The battery of an outdoor robot sits in a bay that opens downward, behind a screwed plastic hatch. The joint needs a seal.

Measured from the centre of the opening:
- The opening is 81 x 145 mm with 5.5 mm corners. A lip on the hatch, 79.4 x 143.4 mm, stands in it.
- The hatch's eight screw bosses, 8.5 mm across, are at (±30, ±82) and (±52, ±36). They stand on the bay's rim and hold the two flat faces 1.2 mm apart.
- The seal must keep out hose jets and dust (IP56), and seal again after the hatch has been opened for a new battery.
- The hatch is a ribbed plate 3 mm thick and must not bow between its screws.
- Yearly need: 50,000.

A plastic hatch with eight small screws cannot press hard, so the seal must be soft. I take closed-cell foam, which water does not soak through. It is 1.8 mm thick and the 1.2 mm gap squeezes it by a third: enough to follow uneven faces, and little enough for it to recover when the hatch comes off.

The ring covers about 3,000 mm². At an estimated 0.05 MPa it pushes back with 150 N, or 19 N a screw.

It is as wide as the place allows. The inside, 80 x 144 mm, fits round the hatch's lip; the outside measures 94 x 154.6 mm with 8 mm corners and passes the screw bosses by about half a millimetre. That leaves 7 mm of width along the long sides and 5.3 mm at the ends. No screw pierces it, so there is no leak path at a hole. One piece is cut from sheet with a steel-rule die, without a joint.

The model, in build123d:

```python
"""Hatch gasket. The centre of the bay's opening is at x = -60, y = 0."""

import math
from build123d import *

CUT = Mode.SUBTRACT
BAY = (-100, -20, -72, 72, 5)
GASKET_T = 1.8


def oblong(x0, x1, y0, y1, r=0):
    return [(x0, y0, r), (x1, y0, r), (x1, y1, r), (x0, y1, r)]


def outline(corners, grow=0, z=0):
    """A closed wire through corners (x, y, radius), moved outward by grow. A radius shrinks to the room that it has."""
    count, spots = len(corners), [Vector(c[0], c[1], z) for c in corners]
    hand = math.copysign(1, sum(a.cross(b).Z for a, b in zip(spots, spots[1:] + spots[:1])))
    ways = [(spots[(k + 1) % count] - spots[k]).normalized() for k in range(count)]
    turns = [math.atan2(ways[k - 1].cross(ways[k]).Z, ways[k - 1].dot(ways[k])) for k in range(count)]
    outs = [(ways[k - 1] + ways[k]).cross(Vector(0, 0, hand)).normalized() for k in range(count)]
    spots = [p + out * (grow / math.cos(turn / 2)) for p, out, turn in zip(spots, outs, turns)]
    convex = [math.copysign(1, turn * hand) for turn in turns]
    wanted = [max(c[2] + s * grow, 0.3) * math.tan(abs(t) / 2) if len(c) > 2 and c[2] else 0 for c, s, t in zip(corners, convex, turns)]
    room = [min(1, 0.97 * (spots[k] - spots[k - 1]).length / (wanted[k] + wanted[k - 1] + 1e-9)) for k in range(count)]
    reach = [wanted[k] * min(room[k], room[(k + 1) % count]) for k in range(count)]
    edges = []
    for k, p in enumerate(spots):
        leave = p + ways[k] * reach[k]
        if reach[k]:
            edges.append(Edge.make_three_point_arc(p - ways[k - 1] * reach[k], p - outs[k] * (convex[k] * reach[k] * math.tan(abs(turns[k]) / 4)), leave))
        edges.append(Edge.make_line(leave, spots[(k + 1) % count] - ways[k] * reach[(k + 1) % count]))
    return Wire(edges)


def sketch(corners, grow=0, at=Plane.XY):
    return at * Face(outline(corners, grow))


GASKET_OUTSIDE, GASKET_INSIDE = (BAY[0] - 7, BAY[1] + 7, -77.3, 77.3, 8), BAY

with BuildPart() as gasket:
    extrude(sketch(oblong(*GASKET_OUTSIDE)), GASKET_T, dir=(0, 0, 1))
    extrude(sketch(oblong(*GASKET_INSIDE)), GASKET_T, dir=(0, 0, 1), mode=CUT)

result = gasket.part
```
